The body of a two-pole DC motor joins its two end shields and closes the magnetic circuit. x runs from the front end.

- The shields seat on the ends at x = 0 and 139 mm. Each has a spigot 72.46 mm across and 3 mm long. Two tie bolts pull them together.
- Two ferrite arcs of 35 mm outer radius are bonded inside, x 12 to 102. They go in from the rear. Flux is 1.72 mWb a pole.
- A plastic ring, 72.4 mm across, sets the magnets' place and needs a stop at x = 5.
- The brush gear is 68 mm across and passes through the rear end. Round its live boxes it needs 72 mm across, from x = 115 to 132.
- Ring and shields have notches 3.8 mm wide and 1.1 mm deep in their rims, all on one line. They must be clocked to about half a degree.
- Outside: within the 82 mm square of the front shield.
- The motor runs on 90 V DC. Its earth lead is screwed to the rear shield, and the tube is earthed through its seat there.
- Indoor air, some damp; 20,000 a year.

Flux sets the wall. Half a pole's 1.72 mWb passes each side, through 5 mm of steel over the 108 mm that keep the full wall: 1.6 T, which mild steel carries. At 4 mm it would be 2.0 T, well saturated. Drawn tube of 80 × 5 mm gives the 70 mm bore for the magnets as bought, so it only needs sawing, facing and boring at the ends.

The front register is 72.5 mm, 5 mm deep, and ends in the ring's stop. The rear one runs 25 mm deep for the brush gear and ends in a cone that leads the magnets in.

For clocking, a key 3.5 mm wide is struck inward by 0.8 mm at each end. It needs no extra piece and still lets the magnets pass by 0.5 mm and the brush gear by 1.4 mm. The keys start 0.9 mm in from the ends, so the shields seat on the faces alone. Black paint keeps rust off the outside. The end faces and the bore must stay bare: the tube is earthed through its faces, and the spigots have only 0.04 mm of play in the registers.

The part in build123d (millimetres):

```python
"""Motor tube, with z as the brief's x. A key is struck in at each end before assembly; the keys clock the magnets' spacer and both shields."""

from build123d import *

STOCK = 0.4  # the shields' notches end this far short of their seats
TUBE_D, TUBE_L = 80, 139
TUBE_WALL = 5
REGISTER_D = 72.5
BRUSH_ROOM_L = 25  # the rear register runs on over the brush gear
STAKE_ANGLE, STAKE_W, STAKE_L, STAKE_DEPTH = 55, 3.5, 4.5, 0.8  # the tube's two keys
STAKE_RELIEF = 0.5  # the keys stay off the notches' floors, so that the shields seat on the tube's ends alone
REGISTER_L = 5


def outline(*corners):
    """A face through corners (u, v), or (u, v, radius) where one is rounded."""
    turn = sum(a[0] * b[1] - b[0] * a[1] for a, b in zip(corners, corners[1:] + corners[:1]))
    with BuildSketch() as face:
        Polygon(*[c[:2] for c in (corners if turn > 0 else corners[::-1])], align=None)
        for u, v, *radius in corners:
            if radius:
                fillet(face.vertices().sort_by_distance((u, v, 0))[0], radius[0])
    return face.sketch


def half_section(*corners):
    """Half a section (radius, z), to be revolved about Z."""
    return Plane.XZ * outline(*corners)


def tube_registers():
    """Corners (radius, depth) from each end inward: a shoulder stops the spacer at the front, and a cone leads the magnets in from the rear"""
    bore, register = TUBE_D / 2 - TUBE_WALL, REGISTER_D / 2
    return [[(register + 0.3, 0), (register, 0.3), (register, depth), (bore, depth + cone)] for depth, cone in ((REGISTER_L, 0), (BRUSH_ROOM_L, register - bore))]


def motor_tube_blank():
    r = TUBE_D / 2
    front, rear = [[*reversed(corners), (r - 0.3, 0), (r, 0.3)] for corners in tube_registers()]
    with BuildPart() as tube:
        revolve(half_section(*front, *[(u, TUBE_L - v) for u, v in reversed(rear)]), Axis.Z)
    return tube.part


with BuildPart() as tube:
    add(motor_tube_blank())
    for end, way in ((0, 1), (TUBE_L, -1)):
        for r, start, deep, mode in ((REGISTER_D / 2, STOCK + STAKE_RELIEF, 2 * STAKE_DEPTH, Mode.ADD), (TUBE_D / 2, 0, TUBE_WALL, Mode.SUBTRACT)):
            side = [(STAKE_W / 2, end + way * start), (STAKE_W / 2, end + way * STAKE_L, 1.2)]
            mark = Plane.YZ.offset(r - STAKE_DEPTH) * outline(*side, *[(-u, *rest) for u, *rest in reversed(side)])
            extrude(Rot(Z=STAKE_ANGLE) * mark, deep, mode=mode)

result = tube.part
```
